- Job: the upper cross member at the front and at the rear of a welded machine stand. It ties two corner posts together and carries the edge of a steel deck.
- Posts: 50 x 50 mm, their outer faces 886 mm apart. The rail sits on their tops.
- Deck: its underside is 50 mm above the post tops.
- Side rails: 50 x 50 mm, butted to the rail's inner face and centred 418 mm either side of its middle.
- The outer face lies flush with the posts, because a flat panel closes the stand there.
- Load: the whole machine weighs 350 kg. Allow for half of it, 1,720 N, at mid-length while the stand is handled.
- Indoors, painted with the stand.
- 400 a year.

Post tops and deck fix a height of 50 mm, and the flush outer face suits a member as deep as the posts. Square tube in S235, 50 x 50 x 3, does this as sawn and welds readily to everything around it.

The wall follows from the handling load. On posts 836 mm apart, 1,720 N at the middle gives 1,720 x 836 / 4 = 359 N m. The section modulus is about 8,000 mm³, so the stress is 45 MPa, less than a fifth of yield. The sag is about 0.5 mm.

The rail is 886 mm long and runs over both posts, so the side rails' load enters at its ends, beside the posts, and not in the span. Square cuts are enough. The ends stay open, so no air is trapped during welding. There are no holes, and the same piece serves front and rear. It is powder-coated.

CAD program (FreeCAD, mm):

```python
"""Top rail."""

import FreeCAD as App
import Part
from FreeCAD import Vector

FRAME_W = 886
TUBE = 50
TUBE_WALL = 3


def bar(y0, y1, z0, z1, radius, start, end):
    """A solid bar along x with rounded long edges."""
    box = Part.makeBox(end - start, y1 - y0, z1 - z0, Vector(start, y0, z0))
    long_edges = [e for e in box.Edges if e.BoundBox.XLength > (end - start) / 2]
    return box.makeFillet(radius, long_edges)


def tube(y0, y1, z0, z1, start, end):
    """A length of rectangular steel tube."""
    outer = bar(y0, y1, z0, z1, TUBE_WALL + 1, start, end)
    inner = bar(y0 + TUBE_WALL, y1 - TUBE_WALL, z0 + TUBE_WALL, z1 - TUBE_WALL, 1, start, end)
    return outer.cut(inner)


rail = tube(-TUBE / 2, TUBE / 2, 0, TUBE, -FRAME_W / 2, FRAME_W / 2)

result = rail
Part.show(result)
```
